- Moving half of the end stop on a robot's base axis; one per arm, 300 arms a year.
- Datum: underside of the turntable, z = 0, up positive; radii from the base axis.
- Turntable: aluminium, Ø220 × 13, with a notch 56 mm wide, open outward, starting at radius 91 mm, corners R5.
- Above it, the shoulder housing has two M6 threads, 9 mm deep, at radius 101.5 mm and 11.25° either side of the notch's middle.
- Fixed post: top at z = −2, radii 103 to 122 mm, 21.9 mm wide with its pads. Contact must come after 170° of travel each way.
- Gearhead screw heads below reach radius 89.5 mm and z = −4; the gearhead's flange lies at z = −12.
- Load: 14 kN sideways, either way. The post must give, not this part.
- Nothing may reach beyond radius 125 mm.

The post is meant to bend, so the dog must stay elastic at 14 kN. It is milled in two holdings from C45 bar and zinc-plated.

The body fills the notch: 13 mm thick and 55.9 mm wide, with corners of R5.5 that clear the notch's R5. The notch's walls take the side force, so the two M6 screws mainly hold the dog up against the housing. Their heads are sunk 6.5 mm from below.

A tooth 12 mm wide hangs 9 mm down and overlaps the post by 7 mm. It starts at radius 91 mm, just outside the gearhead's screw heads, and ends at 120 mm. That engages 17 mm of the post. Bending at the tooth's root is 14,000 × 5.5 / (17 × 12² / 6) = 189 MPa, below the yield of C45.

With a 12 mm tooth, contact comes at about 170.6°.

The part in CadQuery (millimetres):

```python
"""Stop dog."""

import math
import cadquery as cq

EDGE = 0.5  # added to the notch's corner radius, so that the dog's corners clear it
WIDE_PLAY = 0.1
CLEAR = {6: 6.6}  # ISO 273, medium


def polar(r, angle):
    return r * math.cos(math.radians(angle)), r * math.sin(math.radians(angle))


TURNTABLE_D = 220
TURNTABLE_T = 13
SHOULDER_BOLTS = [11.25 + 22.5 * k for k in (7, 8)]
SHOULDER_PCD = 203
DOG_X, DOG_W, DOG_TOOTH, DOG_DROP, NOTCH_R = (-120, -91), 56, 12, 9, 5  # the dog lies in a notch of the turntable, held up against the housing by two screws from below

(tip, back), half, rim = DOG_X, (DOG_W - WIDE_PLAY) / 2, -math.sqrt(TURNTABLE_D ** 2 - DOG_W ** 2) / 2

dog = (
    cq.Workplane("XY")
    .polyline([(back, -half), (back, half), (rim - 2, half), (tip, DOG_TOOTH), (tip, -DOG_TOOTH), (rim - 2, -half)])
    .close()
    .extrude(TURNTABLE_T)
    .edges("|Z")
    .fillet(NOTCH_R + EDGE)
)

tooth = (
    cq.Workplane("XY")
    .center(sum(DOG_X) / 2, 0)
    .rect(DOG_X[1] - DOG_X[0], DOG_TOOTH)
    .extrude(-DOG_DROP)
)

underside = cq.Workplane(cq.Plane(origin=(0, 0, 0), xDir=(1, 0, 0), normal=(0, 0, -1)))

result = (
    dog.union(tooth)
    .copyWorkplane(underside)
    .pushPoints([polar(SHOULDER_PCD / 2, a) for a in SHOULDER_BOLTS])
    .cboreHole(CLEAR[6], 11, 6.5)
)
```
